Please design the hub of a 200 mm wheel whose rollers sit between two steel side plates. Datum: the wheel's mid-plane, outboard positive.

The plates' inner faces lie at ±48. Each is 5 thick, with a 78.3 centre hole and four 6.6 holes on a 92 circle. The rollers come in to a radius of 56. From inboard, a fixed bearing housing of 66 diameter reaches to +1. The 25 mm shaft has a hardened 42 mm washer whose face is at +11, ends at +44, and carries a key 8 wide and 25 long, centred at +27 and standing 3 proud. A 40 mm end washer with its screw pulls the hub inward at +45.

Torque peaks at 40 Nm and the wheel load is 1.5 kN. Chips and coolant get everywhere. 200 a year.

A hub that must swallow a bearing housing is mostly a tube with a web at one end, which suits turning from an aluminium billet.

The outside is 106, which leaves 3 mm to the rollers. The inside is 70, 2 mm clear of the fixed housing. The web runs from +11 to +45, so the shaft's washer and the end washer clamp it, and the bore has 34 mm of length. A 60 mm recess outboard takes the end washer.

The key passes 40 Nm at 12.5 mm radius, or 3.2 kN. On 17 × 3 mm of straight flank that is 63 MPa, which 6061-T6 takes easily. The keyway is broached 8 wide and 3.3 deep.

A 78 mm spigot, 3 long, centres each plate and takes the wheel load, so the screws only clamp. Their M6 threads are 15 deep, with 4 mm of wall outside them. Anodising protects the surface against coolant.

CAD program (CadQuery, mm):

```python
"""Hub."""

import cadquery as cq

WHEEL_X = 234
WHEEL_BEARING = (25, 52, 15, 33.6)
HUB_D, HUB_L, HUB_PILOT, HUB_BORE, HUB_PCD = 106, 96, 78, 70, 92
DRIVE_X = 158
OUTER_BEARING = 52
SLEEVE_L = 17
HUB_WASHER = (25, 42, 3)
HUB_FACE = 121
HUB_KEY = (8, 7, 25)
HUB_KEYWAY = 3.3
WHEEL_MID = WHEEL_X - DRIVE_X
BEARING_END = OUTER_BEARING + WHEEL_BEARING[2]
SLEEVE_END = BEARING_END + SLEEVE_L
HUB_WEB = SLEEVE_END + HUB_WASHER[2]
PITCH = {3: 0.5, 4: 0.7, 5: 0.8, 6: 1, 8: 1.25, 10: 1.5}


def rod(d, z0, z1):
    return cq.Workplane("XY", origin=(0, 0, z0)).circle(d / 2).extrude(z1 - z0)


def tap(d, pcd, z, depth):
    """Four blind threads down from z on a bolt circle, drilled three pitches deeper."""
    places = cq.Workplane("XY", origin=(0, 0, z)).polarArray(pcd / 2, 0, 360, 4)
    thread = places.circle(d / 2).extrude(-depth)
    core = places.circle(round(d - PITCH[d], 1) / 2).extrude(-(depth + 3 * PITCH[d]))
    return thread.union(core)


def keyway(d, z0, z1, w, depth):
    """On the +x side of a bore of diameter d."""
    return cq.Workplane("XY", origin=(0, 0, z0)).box(d / 2 + depth, w, z1 - z0, centered=(False, True, False))


def lead_in(part, size, *circles):
    """Chamfers the round edges (diameter, z) about the z axis."""
    return part.edges().filter(
        lambda e: e.geomType() == "CIRCLE"
        and any(abs(e.radius() - d / 2) < 0.001 and abs(e.Center().z - z) < 0.001 for d, z in circles)
    ).chamfer(size)


def make_hub():
    end, web, face, shaft = HUB_L / 2, HUB_WEB - WHEEL_MID, HUB_FACE - WHEEL_MID, WHEEL_BEARING[0]
    part = (
        rod(HUB_D, -end, end)
        .union(rod(HUB_PILOT, -end - 3, end + 3))
        .cut(rod(HUB_BORE, -end - 3, web))
        .cut(rod(shaft, web, face))
        .cut(rod(60, face, end + 3))
    )
    part = lead_in(part, 0.5, (HUB_PILOT, end + 3), (HUB_PILOT, -end - 3), (HUB_D, end), (HUB_D, -end), (shaft, web), (HUB_BORE, -end - 3))
    threads = tap(6, HUB_PCD, end, 15)
    return (
        part.cut(keyway(shaft, web, face, HUB_KEY[0], HUB_KEYWAY))
        .cut(threads)
        .cut(threads.mirror("XY"))
    )


result = make_hub()
```
